This link joins a robot's shoulder to its elbow, on one side.

Datum: the shoulder axis, at its drive's output face. "Out" is away from the machine's middle.
- Shoulder drive: 280 mm pilot, 24 M16 threads in four groups on a 244 mm circle, 15.1 kN m peak.
- Elbow drive: parallel axis 1,280 mm up, face 95 mm out, 232 mm pilot, 15 M16 in three groups on a 188 mm circle, 12.25 kN m peak.
- Beyond the elbow: 560 kg, 125 mm inward.
- A balancer's eye pulls up to 43 kN, 186 mm behind and 40 mm below the shoulder axis, 69 mm out. Its pack is 59.6 mm wide on a 40 mm pin.
- End buffers meet it 240 mm above the shoulder axis, 56 mm inward, and 203 mm below the elbow axis, 42 mm out.
- Three 18 mm cables run along it, protected.
- Water must drain.
- 1,500 a year.

The load hangs well to one side, so the link is twisted as well as bent. A closed hollow section suits both, and its inside carries the cables. With lugs, a clevis and two drive seats on it, I cast it in ductile iron round a core.

Walls are about 12 mm, and the body is about 330 mm deep at mid-length. Large openings on the outer side let in the screws and cables, and let out the water that reaches them. The hollow round the shoulder's screws is closed on its outer side, and with a closed rim below it would keep about 1.5 litres. So a 12 mm drain hole goes up through the rim, straight below the shoulder axis and 115 mm out; this empties the hollow whenever the link stands upright. Pads inside take two cable clamps.

The pilots are milled and ground. At 130 kN per screw and 0.12 friction, the shoulder holds 24 × 130 × 0.12 × 0.122 = 46 kN m, and the elbow 22, both above their peaks.

The clevis is cast into the body beside the shoulder. Its faces are machined 60 mm apart, leaving 0.4 mm of play. The thinner cheek is 32 mm, so the pin presses on it with 21.5 kN / (40 × 32) = 17 MPa. Solid lugs meet the buffers.

The part in build123d (millimetres):

```python
"""Lower arm. The origin is on the shoulder axis in the machine's middle plane, 125 mm inward of the brief's datum; x points forward, z up to the elbow, and out is -y."""

from collections import namedtuple
from functools import cache
from math import acos, atan2, cos, degrees, hypot, radians, sin, tan
from build123d import *

LOWER_ARM = 1280
PIVOT_Y = -194
EYE_RADIUS, EYE_ANGLE = 190, 192  # the balancer's eye, about the shoulder axis: radius, and degrees from x toward z
STOCK = 4  # on cast faces that are machined
DRAFT = 2  # ribs and bosses meet the cast walls without fillets
DOWEL_L = 24
LEAD_IN = 0.8
CAST_BREAK = 1
DRILL_POINT, REAM_STOCK = 140, 0.15
FINE_PITCH = {14: 1.5, 30: 2}
PITCH = {3: 0.5, 4: 0.7, 5: 0.8, 6: 1, 8: 1.25, 10: 1.5, 12: 1.75, 16: 2, 20: 2.5, 24: 3, **FINE_PITCH}
CLEAR = {3: 3.4, 4: 4.5, 5: 5.5, 6: 6.6, 8: 9, 10: 11, 12: 13.5, 16: 17.5, 20: 22, 24: 28}
Seat = namedtuple("Seat", "plane d depth core fit over", defaults=(0, 0, False, STOCK + 1))
Land = namedtuple("Land", "plane w h over", defaults=(STOCK + 1,))
Holes = namedtuple("Holes", "plane spots d depth kind over", defaults=("drill", 0))
Keyseat = namedtuple("Keyseat", "plane length w depth")
BackFace = namedtuple("BackFace", "plane d gap bore")  # the two inner faces of a fork, cut through its bore; the plane lies on the far one
BackSeat = namedtuple("BackSeat", "plane d depth core")  # a seat that is cut from behind, through its floor; the plane lies on its mouth and looks in
Break = namedtuple("Break", "plane edge size", defaults=(CAST_BREAK,))  # a chamfer along the rim of a face; the edge runs round circles (u, v, r)
CENTRE = [(0, 0)]


def top(z, x=0, y=0):
    return Plane((x, y, z), (1, 0, 0), (0, 0, 1))


def under(z, x=0, y=0):
    return Plane((x, y, z), (1, 0, 0), (0, 0, -1))


def right(y, x=0, z=0):
    return Plane((x, y, z), (1, 0, 0), (0, -1, 0))


def left(y, x=0, z=0):
    return Plane((x, y, z), (1, 0, 0), (0, 1, 0))


def front(x, y=0, z=0):
    return Plane((x, y, z), (0, 1, 0), (1, 0, 0))


def polar(r, angle, about=(0, 0)):
    return about[0] + r * cos(radians(angle)), about[1] + r * sin(radians(angle))


def circle_of(r, count, start=None):
    return [polar(r, (180 / count if start is None else start) + 360 * k / count) for k in range(count)]


def groups_of(r, groups, count, step, start=0):
    return [polar(r, start + 360 * g / groups + step * (k - (count - 1) / 2)) for g in range(groups) for k in range(count)]


def corners(w, h):
    return [(sx * w / 2, sy * h / 2) for sx, sy in ((1, 1), (-1, 1), (-1, -1), (1, -1))]


def flipped(spots):
    """The same spots, seen from the opposite face."""
    return [(u, -v) for u, v in spots]


def swung(circles, angle, about=(0, 0)):
    """Circles (u, v, r) turned by this angle and set about a point."""
    return [(*polar(hypot(u, v), angle + degrees(atan2(v, u)), about), r) for u, v, r in circles]


def tangents(circles, grow=0):
    """A taut band laid anticlockwise round circles (u, v, r), hollow where r is negative: start, middle and end of each arc."""
    rings = [(u, v, r + grow) for u, v, r in circles]
    normals = [degrees(atan2(b[1] - a[1], b[0] - a[0]) - acos((a[2] - b[2]) / hypot(b[0] - a[0], b[1] - a[1]))) for a, b in zip(rings, rings[1:] + rings[:1])]
    arcs = []
    for k, ring in enumerate(rings):
        sweep_angle = (normals[k] - normals[k - 1]) % 360 - (360 if ring[2] < 0 else 0)
        arcs.append([polar(ring[2], normals[k - 1] + sweep_angle * f, ring) for f in (0, 0.5, 1)])
    return arcs


def band(plane, circles, grow=0):
    """The sketch inside that band."""
    arcs = [[plane.from_local_coords(p) for p in arc] for arc in tangents(circles, grow)]
    return Face(Wire([e for a, b in zip(arcs, arcs[1:] + arcs[:1]) for e in (Edge.make_three_point_arc(*a), Edge.make_line(a[2], b[0]))]))


def oblong(u0, u1, v0, v1, r):
    return [(u0 + r, v0 + r, r), (u1 - r, v0 + r, r), (u1 - r, v1 - r, r), (u0 + r, v1 - r, r)]


def outline(plane, points):
    """A sketch through corners (u, v) or (u, v, fillet radius)."""
    ends = []
    for k, p in enumerate(points):
        before, here, after = (plane.from_local_coords(tuple(q[:2])) for q in (points[k - 1], p, points[(k + 1) % len(points)]))
        if len(p) == 2:
            ends.append([here])
            continue
        a, b = (before - here).normalized(), (after - here).normalized()
        half = acos(a.dot(b)) / 2
        ends.append([here + a * (p[2] / tan(half)), here + (a + b).normalized() * (p[2] / sin(half) - p[2]), here + b * (p[2] / tan(half))])
    edges = []
    for a, b in zip(ends, ends[1:] + ends[:1]):
        edges += [Edge.make_three_point_arc(*a)] if len(a) == 3 else []
        edges.append(Edge.make_line(a[-1], b[0]))
    return Face(Wire(edges))


def revolved(profile, plane=Plane.XY, mode=Mode.ADD):
    """A profile of (radius, height[, fillet]) turned about the plane's normal."""
    revolve(outline(Plane(plane.origin, plane.x_dir, -plane.y_dir), profile), Axis(plane.origin, plane.z_dir), mode=mode)


def sleeve(outer, inner, z0, z1, plane=Plane.XY, mode=Mode.ADD):
    revolved([(inner / 2, z0), (outer / 2, z0), (outer / 2, z1), (inner / 2, z1)], plane, mode)


def boss(plane, d, length, edge=3, mode=Mode.ADD):
    """A drafted round boss whose crown lies on the plane."""
    revolved([(0, -length), (d / 2 + length * tan(radians(DRAFT)), -length), (d / 2, 0, edge), (0, 0)], plane, mode)


def prism(plane, points, height, mode=Mode.ADD):
    extrude(outline(plane, points), height, dir=plane.z_dir, mode=mode)


def plate(plane, circles, height, mode=Mode.ADD):
    extrude(band(plane, circles), height, dir=plane.z_dir, mode=mode)


def lofted(side, rows, mode=Mode.ADD):
    """A body through rows of (level, circles[, grow]) on the planes of one side."""
    loft([band(side(row[0]), *row[1:]) for row in rows], ruled=True, mode=mode)


def pad(plane, circles, length, edge=2, mode=Mode.ADD):
    """A drafted pad whose crown lies on the plane."""
    lofted(plane.offset, [(-length, circles, length * tan(radians(DRAFT))), (-edge, circles), (0, circles, -edge)], mode)


def tap_drill(d):
    return round(d - PITCH[d], 2)


def drilled_depth(cut):
    """How deep the drill's full diameter goes."""
    return cut.depth + {"tap": 2.5 * PITCH.get(cut.d, 0), "ream": 2}.get(cut.kind, 0)


def hole_profile(cut):
    r, over, deep = cut.d / 2, cut.over + 0.5, drilled_depth(cut)
    if cut.kind.endswith(("flat", "through")):
        return [(0, over), (0, -deep), (r, -deep), (r, over)]
    core = {"tap": tap_drill(cut.d) / 2 if cut.d in PITCH else r, "ream": r - REAM_STOCK / 2}.get(cut.kind, r)
    step = [(core, -cut.depth), (r, -cut.depth)] if core < r else []
    point = core / tan(radians(DRILL_POINT / 2)) if core <= 12.5 else 0
    return [(0, over), (0, -deep - point), (core, -deep), *step, (r, over)]


def spun(profile):
    return Solid.revolve(outline(Plane.XZ, profile), 360, Axis.Z)


def cutters(cut):
    """The room that a machined feature takes."""
    if isinstance(cut, Holes):
        drill = spun(hole_profile(cut))
        return [Pos(*spot) * drill for spot in cut.spots]
    if isinstance(cut, Land):
        return [Solid.extrude(outline(Plane.XY, corners(cut.w, cut.h)), (0, 0, cut.over))]
    if isinstance(cut, BackSeat):
        return [Rot(180, 0, 0) * room for room in cutters(Seat(*cut, True, 1))]
    if isinstance(cut, BackFace):
        return [spun([(0, 0), (cut.d / 2, 0), (cut.d / 2, cut.gap), (0, cut.gap)])]
    if isinstance(cut, Keyseat):
        return [Solid.extrude(band(top(-cut.depth), key_outline(cut.length, cut.w)), (0, 0, cut.depth + 1))]
    if isinstance(cut, Break):
        low, high = -cut.size - 0.5, 0.5
        room, kept = (Solid.extrude(profile_of(top(z), [(u, v, r + grow) for u, v, r in cut.edge]), (0, 0, high - z)) for z, grow in ((low + 0.1, 1), (low - 1, 0.5)))
        return [room.cut(kept.chamfer(high - low, None, kept.edges().group_by(Axis.Z)[-1]))]
    r = cut.d / 2
    mouth = [(r, -LEAD_IN), (r + LEAD_IN + 0.3, 0.3), (r, 0.3)] if cut.fit else []
    return [spun([(cut.core / 2, cut.over), (cut.core / 2, -cut.depth), (r, -cut.depth), *mouth, (r, cut.over)])]


def machine(cuts):
    """Takes the machined features off the part being built; those that lie apart go together."""
    batches = []
    for room in (cut.plane.location * room for cut in cuts for room in cutters(cut)):
        box = room.bounding_box(optimal=False)
        batch = next((b for b in batches if all(max(*(box.min - other.max), *(other.min - box.max)) > 0 for _, other in b)), None)
        if batch is None:
            batches.append(batch := [])
        batch.append((room, box))
    for batch in batches:
        add([room for room, _ in batch], mode=Mode.SUBTRACT)


def gauge_seat(plane, depth=9, kind="ream flat"):
    """Each joint has a seat on either link. They line up at the axis's zero: by eye to set the turn count, with gauge pins to calibrate"""
    return Holes(plane, CENTRE, 8, depth, kind, 2)


def key_outline(length, w):
    return [(s * (length - w) / 2, 0, w / 2) for s in (-1, 1)]


Reducer = namedtuple("Reducer", "carrier body flange length f0 f1 ring cord bore case_screw case_spots out_screw out_spots pin ratio")
REDUCER = {
    1: Reducer(330, 380, 456, 164, 122, 152, 158, 4, 111, 12, circle_of(210, 20), 16, circle_of(140, 16), [(140, 0)], 35.6),
    2: Reducer(280, 320, 384, 150, 65, 95, 105, 4, 48, 12, circle_of(176, 24), 16, groups_of(122, 4, 6, 13, 32), [polar(122, 77)], 216),
    3: Reducer(232, 272, 326, 135, 50, 80, 90, 3.53, 48, 12, circle_of(150, 20), 16, groups_of(94, 3, 5, 18, 90), [polar(94, 30)], 201),
    5: Reducer(150, 184, 222, 62, 46, 58, 39, 2, 31, 8, circle_of(102, 12), 10, groups_of(60, 3, 3, 19, 60), [(60, 0)], 105),
    6: Reducer(112, 136, 170, 62, 20, 37, 43, 2, 31, 8, groups_of(77, 4, 3, 15, 45), 10, groups_of(40, 3, 3, 30, 60), [(40, 0)], 105),
}
CARRIER_PIN_D = 10


def carrier_pin(plane, axis):
    """The hole for the dowel that clocks a link on a reducer's carrier."""
    return Holes(plane, REDUCER[axis].pin, CARRIER_PIN_D, DOWEL_L / 2 + 1, "ream")


DAMPER_W = 46
LUG_ANGLE = 10
STOP_CORNER = 6


def stop_flank(radius, offset):
    return [(radius + s * DAMPER_W / 2, offset, STOP_CORNER) for s in (-1, 1)]


def stop_lug(radius, angle):
    return swung(stop_flank(radius, STOP_CORNER), angle - LUG_ANGLE) + swung(stop_flank(radius, -STOP_CORNER), angle + LUG_ANGLE)[::-1]


CLAMP_SCREWS = [(-20, 0), (20, 0)]


def cored(skin, *rooms):
    with BuildPart() as casting:
        add(skin)
        for room in rooms:
            add(room, mode=Mode.SUBTRACT)
    return casting.part


HUB_Y = -125  # the lower arm's face on reducer 2
TOWER_Y = HUB_Y + REDUCER[2].f1
DAMPER_2_RADIUS, LUG_2_Y = 240, TOWER_Y - 14
GAUGE_2 = (84, 210)
ARM_PARTING, ARM_OUTER, ARM_WALL = -250, -335, 11
ELBOW_Y = -220  # the lower arm's face on reducer 3
ARM_EDGE = [(0, 0, 189), (-64, 200, 300), (-203, 900, 400), (8, LOWER_ARM, 143), (268, 900, 400), (-400, 330, -300)]
ARM_CROWN = [(40, 20, 125), (-60, 230, 250), (-252, 900, 400), (58, LOWER_ARM - 20, 52), (305, 900, 300), (-265, 340, -300)]
ARM_ROWS = [(HUB_Y - 8, ARM_EDGE, -42), (-150, ARM_EDGE, -18), (-180, ARM_EDGE, -4), (ARM_PARTING, ARM_EDGE, 0), (-268, ARM_EDGE, -1), (-279, ARM_EDGE, -8), (ARM_OUTER + 3, ARM_CROWN, 8), (ARM_OUTER, ARM_CROWN, -3)]
ARM_ROOM = [(HUB_Y - 20, ARM_EDGE, -48), (-182, ARM_EDGE, -16), (-268, ARM_EDGE, -13), (ARM_OUTER + ARM_WALL, ARM_CROWN, -6)]
ARM_WAIST = [(-100, -300), (-100, 150), (-134, 330, 400), (-168, 800, 900), (-192, 1030, 200), (ELBOW_Y - 4, 1125, 60), (ELBOW_Y - 4, 1500), (-296, 1500), (-300, 1230, 200), (-345, 990), (-345, -300)]
ARM_ROOM_WAIST = [(-110, -300), (-110, 150), (-145, 330, 400), (-179, 800, 900), (-211, 1020, 200), (-243, 1112, 40), (-243, 1150), (-254, 1165), (-254, 1215), (-291, 1215), (-334, 990), (-334, -300)]
SHOULDER_RING, SHOULDER_RING_Y, SHOULDER_FLOOR = (12, -6, 168), -342, -270
ELBOW_RING, ELBOW_RING_Y, ELBOW_FLOOR = (6, LOWER_ARM, 133), -308, -252
RING_WALL = 12
EYE_AT = polar(EYE_RADIUS, EYE_ANGLE)
EYE_PIN_D = 40
CLEVIS_GAP = 60
EAR_Y = -262
EAR = [(*EYE_AT, 46), (-90, -60, 90), (-90, 30, 80)]
CLEVIS_SLOT = [(-330, -240, 20), (-124, -240, 20), (EYE_AT[0] - 2, EYE_AT[1], 57), (-205, 130, 20), (-330, 130, 20)]
CLEVIS_PAD_D, CLEVIS_PAD_H, CLEVIS_STOCK = 54, 3, 3
CLEVIS_CORE = CLEVIS_GAP + 2 * CLEVIS_PAD_H
DAMPER_3_RADIUS, LUG_3_Y, GAUGE_3 = 203, -150, (-14, -188)
ARM_PADS = [[(49, 265), (56, 291)], [(143, 262), (150, 286)]]  # threads for dress-pack brackets
ARM_CLAMPS, ARM_CLAMP_Y = [(76, 591), (80, 1022)], ARM_OUTER + ARM_WALL + 3
ARM_STUDS = [(0, 192), (126, 800), (22, 1030)]
ARM_NIB = right(-294, -100, 1146)  # a small cast pad on the slope behind the elbow
ARM_DRAIN = under(-ARM_EDGE[0][2], 0, -240)  # below the hollow round the shoulder's screws
HUB_D, ELBOW_HUB_D = 304, 256
ARM_CUTS = [
    Seat(left(HUB_Y + 5), 320, core=190), Seat(left(HUB_Y + 5), REDUCER[2].carrier, 5, 190, True), Break(left(HUB_Y + 5), [(0, 0, HUB_D / 2)]),
    Seat(left(ELBOW_Y + 4, 0, LOWER_ARM), 272, core=120), Seat(left(ELBOW_Y + 4, 0, LOWER_ARM), REDUCER[3].carrier, 4, 120, True),
    Break(left(ELBOW_Y + 4, 0, LOWER_ARM), [(0, 0, ELBOW_HUB_D / 2)]),
    Holes(left(HUB_Y), REDUCER[2].out_spots, CLEAR[16], HUB_Y - SHOULDER_FLOOR + 4),
    Holes(left(ELBOW_Y, 0, LOWER_ARM), REDUCER[3].out_spots, CLEAR[16], ELBOW_Y - ELBOW_FLOOR + 4),
    carrier_pin(left(HUB_Y), 2), carrier_pin(left(ELBOW_Y, 0, LOWER_ARM), 3),
    gauge_seat(left(HUB_Y - 8, *GAUGE_2), 12, "ream"), gauge_seat(left(LUG_3_Y, GAUGE_3[0], LOWER_ARM + GAUGE_3[1]), 12, "ream"),
    Holes(left(LUG_2_Y, 0, DAMPER_2_RADIUS), CENTRE, 12, 22, "tap"), Holes(left(LUG_3_Y, 8, LOWER_ARM - DAMPER_3_RADIUS), CENTRE, 12, 22, "tap"),  # for lifting eyes
    Holes(right(SHOULDER_FLOOR), flipped(REDUCER[2].out_spots), 26, 8, "flat"),
    Holes(right(ELBOW_FLOOR, 0, LOWER_ARM), flipped(REDUCER[3].out_spots), 26, 5, "flat"),
    Holes(right(EAR_Y), [EYE_AT], 50, 4, "flat", 32), Holes(left(HUB_Y - 5), flipped([EYE_AT]), 54, 2, "flat"),
    Holes(left(HUB_Y - 5), flipped([EYE_AT]), EYE_PIN_D, 133, "ream through"), BackFace(left(PIVOT_Y - CLEVIS_GAP / 2, *EYE_AT), CLEVIS_PAD_D + 4, CLEVIS_GAP, EYE_PIN_D),
    Holes(right(ARM_OUTER - 6), [spot for pair in ARM_PADS for spot in pair] + ARM_STUDS, 8, 9, "tap"),
    Holes(ARM_DRAIN, CENTRE, 12, 20),
    *[Holes(right(ARM_OUTER - 6, *spot), CLAMP_SCREWS, *hole) for spot in ARM_CLAMPS for hole in ((12, 2, "flat"), (CLEAR[6], 22))],
]


@cache
def lower_arm_skin():
    with BuildPart() as skin:
        lofted(right, ARM_ROWS)
        prism(front(-400), ARM_WAIST, 800, Mode.INTERSECT)
        for (x, z, r), y in ((SHOULDER_RING, SHOULDER_RING_Y), (ELBOW_RING, ELBOW_RING_Y)):
            boss(right(y, x, z), 2 * r, ARM_PARTING - y - 4, 6)
        boss(left(HUB_Y + 5 + STOCK), HUB_D, 50)
        boss(left(ELBOW_Y + 4 + STOCK, 0, LOWER_ARM), ELBOW_HUB_D, 30)
        lofted(right, [(EAR_Y, EAR, -5), (EAR_Y + 4, EAR, -0.5), (ARM_PARTING, EAR), (HUB_Y - 10, EAR, -3), (HUB_Y - 5, EAR, -8)])
        pad(left(LUG_2_Y), stop_lug(DAMPER_2_RADIUS, -90), 100)
        pad(left(LUG_3_Y, 0, LOWER_ARM), stop_lug(DAMPER_3_RADIUS, 90), 80)
        for spot in ARM_CLAMPS:
            pad(right(ARM_OUTER - 6, *spot), [(*screw, 14) for screw in CLAMP_SCREWS], 16)
        for pair in ARM_PADS:
            pad(right(ARM_OUTER - 6), [(*spot, 14) for spot in pair], 16)
        for spot in ARM_STUDS:
            boss(right(ARM_OUTER - 6, *spot), 26, 20, 2)
        pad(ARM_NIB, [(0, -14, 8), (0, 14, 8)], 10)
    return skin.part


@cache
def lower_arm_rooms():
    with BuildPart() as room:
        lofted(right, ARM_ROOM)
        prism(front(-400), ARM_ROOM_WAIST, 800, Mode.INTERSECT)
        sleeve(276, 0, 100, -SHOULDER_FLOOR, right(0), Mode.SUBTRACT)  # the spool round the screws
        prism(right(SHOULDER_FLOOR + 14), [(-260, -260), (260, -260), (260, 220), (0, 0), (-260, 10)], 100, Mode.SUBTRACT)
        prism(right(-100), [(-260, -220), (-80, -220), (-80, -100), (-110, 60), (-260, 130)], 250, Mode.SUBTRACT)  # backing of the clevis
        pad(right(HUB_Y - 36), oblong(-150, 200, 20, 320, 40), 30, 12, Mode.SUBTRACT)  # backing of the stop lug
        for spot in ARM_CLAMPS:
            pad(left(ARM_CLAMP_Y, *spot), oblong(-42, 42, -17, 17, 6), 10, mode=Mode.SUBTRACT)
        for (x, z, r), floor in ((SHOULDER_RING, SHOULDER_FLOOR), (ELBOW_RING, ELBOW_FLOOR)):
            revolved([(0, 0), (r - RING_WALL - 2, 0, 4), (r - RING_WALL + 1, 100), (0, 100)], right(floor, x, z))
    with BuildPart() as hub_pocket:
        revolved([(0, SHOULDER_FLOOR + 14), (100, SHOULDER_FLOOR + 14, 12), (105, HUB_Y + 40), (0, HUB_Y + 40)], left(0))
    with BuildPart() as elbow_pocket:
        revolved([(0, ELBOW_FLOOR + 14), (68, ELBOW_FLOOR + 14, 8), (72, ELBOW_Y + 40), (0, ELBOW_Y + 40)], left(0, 0, LOWER_ARM))
    with BuildPart() as slot:
        plate(right(PIVOT_Y + CLEVIS_CORE / 2), CLEVIS_SLOT, CLEVIS_CORE)
        r = CLEVIS_PAD_D / 2
        for face in (left(PIVOT_Y - CLEVIS_GAP / 2, *EYE_AT), right(PIVOT_Y + CLEVIS_GAP / 2, *EYE_AT)):
            revolved([(0, -CLEVIS_PAD_H), (r + 2 * CLEVIS_PAD_H, -CLEVIS_PAD_H), (r - 2 * CLEVIS_STOCK, CLEVIS_STOCK), (0, CLEVIS_STOCK)], face, Mode.SUBTRACT)
    return room.part, slot.part, hub_pocket.part, elbow_pocket.part


def profile_of(plane, circles):
    if len(circles) > 1:
        return band(plane, circles)
    return Face(Wire.make_circle(circles[0][2], Plane(plane.from_local_coords(circles[0][:2]), plane.x_dir, plane.z_dir)))


blank = cored(lower_arm_skin(), *lower_arm_rooms())
cuts = ARM_CUTS

with BuildPart() as part:
    add(blank)
    machine(cuts)

result = part.part
```
